- Holds the charged electrode of a condenser capsule centred in a grounded metal case, and insulates it.
- Datum: rear face of the electrode support, z backwards.
- Support: 8 mm in diameter, 2.5 mm thick, rear edge bevelled 0.3 mm. Behind it projects a 2.5 mm stem, with four 1 mm sound holes on a 2.25 mm radius; keep these open.
- Damper: felt, 6.2 mm in diameter and 2 mm thick, squeezed by the backplate into a cup 1.7 mm deep in the support's front face.
- Backplate: 8 mm in diameter and 0.7 mm thick, in front of the support. Its front face must be the foremost surface, as it sets the air gap.
- All three are handled as one unit before they go into the case.
- Case: 10 mm bore.
- A wave washer, 9.5 mm outside and 7 mm inside, pushes on the rear with 17 N.
- Damp air, -10 to 60 °C; 20,000 a year.

An insulator that stays stable in damp and can grip by a light press fit: acetal, moulded with a straight pull.

It is a cup. The skirt's bore is 7.94 mm, 0.06 mm under the brass parts, so they stay together on the bench; a lead-in opens to 8.2 mm. The skirt is 3 mm deep against 3.2 mm of support and backplate, so the backplate always stands 0.2 mm proud.

The 0.8 mm end wall passes the washer's push to the support. Its 6.2 mm hole clears stem and sound holes, and leaves a bearing ring out to the bevel: 17 / 12.8 = 1.3 MPa, little enough for creep.

The outside tapers from 9.85 to 9.75 mm and slides into the case. A flat on one side takes the moulding gate. It leaves only 0.2 mm to the case, so the stub must be trimmed flush; a deeper flat would thin a wall that is already under 0.9 mm there.

CAD program (OpenSCAD, mm):

```openscad
// Insulating sleeve. Holds support, damper and backplate as one unit, centred and clear of the case.

$fn = 96;
eps = 0.01;

DRAFT = 1;
SLOPE = tan(DRAFT);
PLAY = 0.2;
END_WALL = 0.8;
STACK_D = 9.8;
PLATE_D = 8;
PLATE_T = 0.7;
CUP_DEPTH = 1.7;
SLEEVE_HOLE = 6.2;
SLEEVE_BORE = PLATE_D - 0.06;
GATE_X = 4.75;
SUPPORT_H = CUP_DEPTH + END_WALL;

skirt = SUPPORT_H + PLATE_T - 0.2;

module sleeve() {
    rotate_extrude()
        polygon([
            [(STACK_D + 0.05) / 2, -skirt],
            [(STACK_D - 0.05) / 2, END_WALL],
            [SLEEVE_HOLE / 2, END_WALL],
            [SLEEVE_HOLE / 2, 0],
            [SLEEVE_BORE / 2, 0],
            [SLEEVE_BORE / 2, PLAY - skirt],
            [(PLATE_D + PLAY) / 2, -skirt],
        ]);
}

// a flat keeps the gate's stub off the case
module flat() {
    bottom = -skirt - eps;
    top = END_WALL + eps;
    rotate([90, 0, 0])
        linear_extrude(2 * STACK_D, center = true)
            polygon([
                [GATE_X - SLOPE * bottom, bottom],
                [STACK_D, bottom],
                [STACK_D, top],
                [GATE_X - SLOPE * top, top],
            ]);
}

difference() {
    sleeve();
    flat();
}
```
